- Joins one end of a row of AAA cells to a soldered lead. The same part serves the plus end and the minus end; at minus, a 5.2 mm spring is soldered to it.
- Datum: the cell's axis at the bay's end wall, y up.
- The wall backs the contact. A plus pip is 3.7 mm across.
- The contact drops in from above. Over the bay, from y 5.6 to 8.4, is a slot 7.6 mm wide and 0.65 mm thick in ABS. It must stay there when cells are changed.
- Below the slot, the way down into the bay is 5.4 mm wide. At the plus end it stops at a ledge at y -3.3, and ribs on both sides stand 0.5 mm proud of the contact's face, to keep a reversed cell off it.
- Above y 8.4 there is free room to y 14 for the lead, a 28 AWG wire.
- Cell pressure is 5 N. Current is 0.5 A running and 1.2 A at worst.
- It must not corrode in a damp cupboard.
- 200,000 a year, two per toy.

With the wall behind it, the contact needs no spring of its own. It can be a flat blank with no bends, made in one stroke from 0.5 mm brass strip. Brass blanks cleanly, and nickel plating keeps the face from tarnishing. Solder wets nickel less readily than bare brass, so lead and spring are soldered with an active flux, and its residue is cleaned off lest it corrode the joint.

The lower strip is 5.2 mm wide and reaches 3.2 mm below the cell's axis, so it covers the 3.7 mm pip and seats the whole spring. Its lower corners are rounded to 0.8 mm to find their way in.

The head does the holding. It is 7.69 mm wide in the 7.6 mm slot, with barbs standing 0.2 mm beyond the slot on each side that bite into the ABS against an upward pull. Shoulders 9 mm wide land on top of the slot and set the depth.

Above them a 3.4 mm lug carries a 1.2 mm hole, so the wire is hooked in before it is soldered.

CAD program (OpenSCAD, mm):

```openscad
// End contact.

$fn = 96;

CELL_Z = 12.5;
BAY_ROOF = 17.9;
PLATE_T = 0.5;
PLATE_W = 5.2;
PLATE_END = CELL_Z - 3.3;
BARB = 0.2;
PLATE_PRESS = 0.09;
// a contact's head is pressed into a pad on the bay's roof
PLATE_HEAD = 7.6;
PLATE_PAD = BAY_ROOF + 3;
TAG_W = 3.4;
TAG_TOP = 25.8;

eps = 0.01;

// A contact's flat, about the cell's axis: a strip for the cell, its barbed head in the roof's pad, and over that the solder lug.
// Each corner is [x, y, fillet radius].
strip = PLATE_W / 2;
head = PLATE_HEAD / 2;
neck = BAY_ROOF + 0.4 - CELL_Z;
pad = PLATE_PAD - CELL_Z;
right = [
    [strip, PLATE_END + 0.1 - CELL_Z, 0.8],
    [strip, neck, 0],
    [head - 0.3, neck, 0],
    [head + BARB, neck + 1.2, 0],
    [head + PLATE_PRESS / 2, neck + 1.2, 0],
    [head + PLATE_PRESS / 2, pad, 0],
    [head + 0.7, pad, 0],
    [head + 0.7, pad + 1.8, 0.5],
    [TAG_W / 2, pad + 1.8, 0.3],
    [TAG_W / 2, TAG_TOP - CELL_Z, 0.6]
];
corners = concat(
    right,
    [for (i = [len(right) - 1 : -1 : 0]) [-right[i][0], right[i][1], right[i][2]]]
);

LUG_HOLE = [0, TAG_TOP - CELL_Z - 1.7, 1.2];  // x, y, diameter

function xy(c) = [c[0], c[1]];
function unit(v) = v / norm(v);

// The arc that rounds corner p, between its neighbours a and b.
function fillet(a, p, b, r, steps = $fn / 4) =
    let (
        u = unit(a - p),
        v = unit(b - p),
        angle = acos(u * v),
        centre = p + unit(u + v) * r / sin(angle / 2),
        from = p + u * r / tan(angle / 2) - centre,
        start = atan2(from[1], from[0]),
        sweep = (180 - angle) * sign(u[1] * v[0] - u[0] * v[1])
    )
    [for (i = [0 : steps])
        centre + r * [cos(start + sweep * i / steps), sin(start + sweep * i / steps)]];

module rounded_polygon(corners) {
    n = len(corners);
    polygon([
        for (i = [0 : n - 1])
            let (p = xy(corners[i]), r = corners[i][2])
            each r > 0
                ? fillet(xy(corners[(i + n - 1) % n]), p, xy(corners[(i + 1) % n]), r)
                : [p]
    ]);
}

difference() {
    linear_extrude(PLATE_T)
        rounded_polygon(corners);
    translate([LUG_HOLE[0], LUG_HOLE[1], -eps])
        cylinder(d = LUG_HOLE[2], h = PLATE_T + 2 * eps);
}
```
